This plate closes the rear of a planet carrier and holds the far ends of three planet axles. Datum: the face that meets the carrier's posts. Depths run toward the motor.

- Axles: 3 mm, at radius 9 mm, 60°, 180° and 300°, reaching 2.1 mm deep. Each puts 111 N on the plate at peak torque.
- Posts: M2.5 threads at radius 11.4 mm, 0°, 120° and 240°. The cap heads are 4.5 mm across and 2.5 mm high.
- Bearing inner ring: 30 mm bore, 31.8 mm outside, from 0.2 to 4.2 mm deep. A 0.2 mm shim behind it sets the end play, and the plate must back both.
- Rotor: a 6.7 mm shaft end reaches to 0.4 mm deep. Its 10.6 mm boss ends at 2.6 mm and its full disc at 5.4 mm.

Grease must stay on the gear side. The plate runs at up to 430 rpm, and we build 20,000 a year.

The load is small: 111 N on 3 mm × 1.5 mm of full contact is 25 MPa. Aluminium carries that and saves weight, so the plate is turned from 7075-T6 bar, then recessed, drilled and reamed.

The web is 2.2 mm thick. Behind it a 27.8 mm recess takes the screw heads, which end inside the rim, and leaves the rotor's boss 0.4 mm. The rim ends 4.9 mm deep, 0.5 mm short of the rotor's disc.

The journal is 29.98 mm, a slide fit in the bearing ring that retaining compound fills; a press fit on aluminium would change with heat. A lip of 31.8 mm backs shim and ring. The axle holes are 3.02 mm, so the plate slides over three axles at once.

The centre bore is 7 mm. Its 0.15 mm gap round the shaft holds grease back without rubbing.

CAD program (build123d, mm):

```python
"""Carrier plate. The face that meets the posts lies at z = 31.8; the motor is toward -z."""

import math
from build123d import *

LEAD_IN = 0.3               # chamfers of seats and spigots
LIP_D = 31.8
CLEARANCE = {2: 2.2, 2.5: 2.7}
MAIN_BORE = 30
PLATE_PLAY = 0.02                           # filled with retaining compound, which holds the ring on the aluminium plate hot and cold
SET_SHIM_T = 0.2
REAR_BEARING_Z = 27.6
MODULE = 0.4
SUN_TEETH = 10
PLANET_TEETH = 35
PLANETS = 3
ORBIT_R = MODULE * (SUN_TEETH + PLANET_TEETH) / 2
PLANET_AT = 180 / PLANETS                   # from the first post
PLATE_TOP = 31.8
PLATE_Z = 26.9
AXLE_D = 3
AXLE_PLAY = 0.02
CARRIER_SCREW_R = 11.4
PLATE_RECESS_D = 27.8
PLATE_WEB_Z = 29.6
PLATE_BORE = 7
CORE_DRAFT = 2


def lean(height, angle=CORE_DRAFT):
    return height * math.tan(math.radians(angle))


def level(z):
    return Plane.XY.offset(z)


def half_section(*corners):
    """Half a round piece, from corners (r, z) or (r, z, fillet)."""
    with BuildSketch(Plane.XZ) as half:
        Polygon(*[c[:2] for c in corners], align=None)
        for r, z, radius in (c for c in corners if len(c) == 3):
            fillet(half.vertices().sort_by_distance((r, z, 0))[0], radius)
    return half.sketch


def hole(d, depth, drill_d=None, drill_depth=None, mouth=0, point=118):
    """A tapped or reamed hole from z = 0 down, with its chamfer and the drilled hole beneath it."""
    corners = [(0, 0), *([(d / 2 + mouth, 0), (d / 2, -mouth)] if mouth else [(d / 2, 0)]), (d / 2, -depth)]
    if drill_d:
        corners += [(drill_d / 2, -depth), (drill_d / 2, -drill_depth), (0, -drill_depth - lean(drill_d / 2, 90 - point / 2))]
    else:
        corners += [(0, -depth)]
    with BuildPart() as cut:
        revolve(half_section(*corners))
    return cut.part


journal, lip_z = (MAIN_BORE - PLATE_PLAY) / 2, REAR_BEARING_Z - SET_SHIM_T
with BuildPart() as plate:
    revolve(half_section(
        (PLATE_BORE / 2, PLATE_WEB_Z + LEAD_IN), (PLATE_BORE / 2 + LEAD_IN, PLATE_WEB_Z), (PLATE_RECESS_D / 2, PLATE_WEB_Z), (PLATE_RECESS_D / 2, PLATE_Z),
        (LIP_D / 2, PLATE_Z), (LIP_D / 2, lip_z), (journal, lip_z), (journal, PLATE_TOP - LEAD_IN), (journal - LEAD_IN, PLATE_TOP), (PLATE_BORE / 2, PLATE_TOP)))
    with Locations(level(PLATE_TOP)), PolarLocations(ORBIT_R, PLANETS, PLANET_AT):
        add(hole(AXLE_D + AXLE_PLAY, PLATE_TOP - PLATE_WEB_Z, mouth=LEAD_IN), mode=Mode.SUBTRACT)
    with Locations(level(PLATE_TOP)), PolarLocations(CARRIER_SCREW_R, PLANETS):
        Hole(CLEARANCE[2.5] / 2, PLATE_TOP - PLATE_WEB_Z)

result = plate.part
```
